This upright stands at the left front edge of a benchtop gas enclosure and holds two clear panes that meet at a right angle.

Datum: the outer vertical edge where the two outside faces meet; heights run from the post's lower end.
- Corner blocks above and below leave 261.6 mm between them. Each has a leg 16.7 mm square and 22 mm long, to be bonded inside the post with 0.15 mm all round.
- Both panes are 5 mm thick, with mid-planes 5 mm inside the outer faces. Their rubber edging is 7.5 mm wide when free and seals at 7 mm.
- The pane edges need 12 mm of cover, starting 20 mm from the datum.
- Holders of the front pane's top and bottom edges cross that cover for 12 mm at each end. The end pane's holder does so at the bottom only.
- Pressure on the end pane: 8 N along the post.
- -20 to +70 °C; 100 a year.

Two grooves and a socket at each end, all constant along the length, suit an extruded bar. I use 6063-T6, sawn to 261.6 mm and anodised.

A 20 mm square tube with 1.5 mm walls leaves a 17 mm hollow, which gives the 16.7 mm legs their 0.15 mm bond line. Two pairs of lips, 12 mm deep and 1.5 mm thick, stand on adjoining sides. Each pair leaves a 7 mm groove centred 5 mm from the outer face, so the edging is squeezed as asked and the outside stays flush.

The lips would run into those of the neighbouring holders. I cut the front-pane pair back by 12 mm at both ends and the end-pane pair by 12 mm at the bottom only. The tube itself stays whole to meet the corner blocks. The 8 N load is trivial for it; the grooves and the sockets set the size. The outer edge has a 1.5 mm radius.

The model, in OpenSCAD:

```openscad
// Left front post. The origin is on the outer vertical edge at mid-length,
// so the post's lower end is at z = -FRONT_H / 2.

$fn = 96;

HEIGHT = 690;
SLOPE = 50;
SLOPE_L = 490;
SLOPE_SIN = sin(SLOPE);
KNEE_Z = HEIGHT - SLOPE_L * SLOPE_SIN;
CORE = 20;
LIP = 12;
EDGE_R = 1.5;
WALL = 1.5;
GROOVE = 7;
FACE = CORE + LIP;
KNEE = 33;
FRONT_H = KNEE_Z - KNEE - CORE;
X = [1, 0, 0];
Y = [0, 1, 0];
Z = [0, 0, 1];
BAR_NOTCHES = [[X, -1], [X, 1]];
LEFT_NOTCHES = concat(BAR_NOTCHES, [[Y, -1]]);
eps = 0.01;

// The tube of a frame bar.
module tube() {
    difference() {
        hull() {
            translate([EDGE_R, EDGE_R]) circle(EDGE_R);
            translate([EDGE_R, 0]) square([CORE - EDGE_R, CORE]);
            translate([0, EDGE_R]) square([CORE, CORE - EDGE_R]);
        }
        translate([WALL, WALL]) square(CORE - 2 * WALL);
    }
}

module lips() {
    // the die rounds their tips to R0.4
    for (y = [0, WALL + GROOVE])
        translate([CORE, y]) square([LIP, WALL]);
}

module frame_section() {
    tube();
    lips();
    mirror([1, -1]) lips();
}

module bar(length, notches) {
    difference() {
        linear_extrude(height = length, center = true) frame_section();
        for (notch = notches) {
            way = notch[0];
            end = notch[1];
            translate(way * CORE - (X + Y - way) * eps + Z * (end * length / 2 - LIP))
                cube([FACE, FACE, 2 * LIP]);
        }
    }
}

bar(FRONT_H, LEFT_NOTCHES);
```
